At each end of a hoist's runway, a cushion on either side catches the hoist if its brakes and limits fail. This part holds one cushion out from a runway hanger. Yearly need: 48.

Take the centre of the hanger, a vertical tube 80 mm square, as datum:
- The part is welded to the hanger's face that looks away from the hoist, and may end flush with the hanger's outer side.
- The cushion's axis is 400 mm toward the line's centre, level, and points at the hoist.
- The cushion is 80 mm in diameter. It screws into a round pad, 80 mm across, that is welded to this part. Its M12 stud stands 23 mm out behind the pad.

One impact pushes with 6 kN along the cushion's axis. The hall is damp and corrosive.

The impact bends the part sideways about the hanger's edge, 360 mm from the cushion: 6 kN × 0.36 m = 2.2 kNm. A square tube resists this as well sideways as upright. At 80 × 80 × 5 in S355 the stress is about 64 MPa.

The tube's face also lies flat on the hanger for welding. Its corners are rounded by 8 mm, which leaves 64 mm flat. The cushion pad bears on that and stands over the corners by up to 8 mm above and below, where the weld has to fill the wedge. The impact presses the pad against the tube, so this bearing is enough.

It is sawn to 500 mm. That reaches from the hanger's outer side to 60 mm past the cushion's axis, so the pad has 20 mm of tube beyond it. A 17.5 mm hole, drilled through both walls on that axis, clears the stud behind the pad. Both ends are left square for welded caps, and the part is painted.

The hole stays open at the back, and without a drain water could stand 26 mm deep in the tube. So a 10 mm hole goes through the middle of its underside, 60 mm from the cushion's end. It is drilled before the part is painted.

The model, in CadQuery:

```python
"""End stop.

The origin is the tube's middle; x runs along the tube, away from the line's centre, and z up.
The hanger's centre lies at x = 210, and 80 to the side in y. BUFFER_X and HANGER_X count from the line's centre.
"""

import cadquery as cq

HANGER_W, HANGER_H, HANGER_WALL, HANGER_R = 80, 80, 5, 8
CLEAR = {3: 3.2, 4: 4.5, 5: 5.5, 6: 6.6, 8: 9, 10: 11, 12: 13.5, 14: 15.5, 16: 17.5}
VENT_D = 10  # vents and drains of closed hollows
BUFFER_X = 1790
HANGER_X = 2190
END_STOP_L = 500
END_STOP_X = HANGER_X + (HANGER_W - END_STOP_L) / 2


def hollow(length, w, h, wall, r):
    """A rectangular hollow section."""
    outer = cq.Workplane("XY").box(length, w, h).edges("|X").fillet(r)
    inner = cq.Workplane("XY").box(length, w - 2 * wall, h - 2 * wall).edges("|X").fillet(r - wall)
    return outer.cut(inner)


buffer_hole = (
    cq.Workplane("XZ", origin=(BUFFER_X - END_STOP_X, 0, 0))
    .circle(CLEAR[16] / 2)
    .extrude(HANGER_W, both=True)
)
# drains what comes in by the open hole
drain = (
    cq.Workplane("XY", origin=(BUFFER_X - END_STOP_X, 0, -HANGER_H / 2))
    .circle(VENT_D / 2)
    .extrude(HANGER_WALL)
)

result = hollow(END_STOP_L, HANGER_W, HANGER_H, HANGER_WALL, HANGER_R).cut(buffer_hole).cut(drain)
```
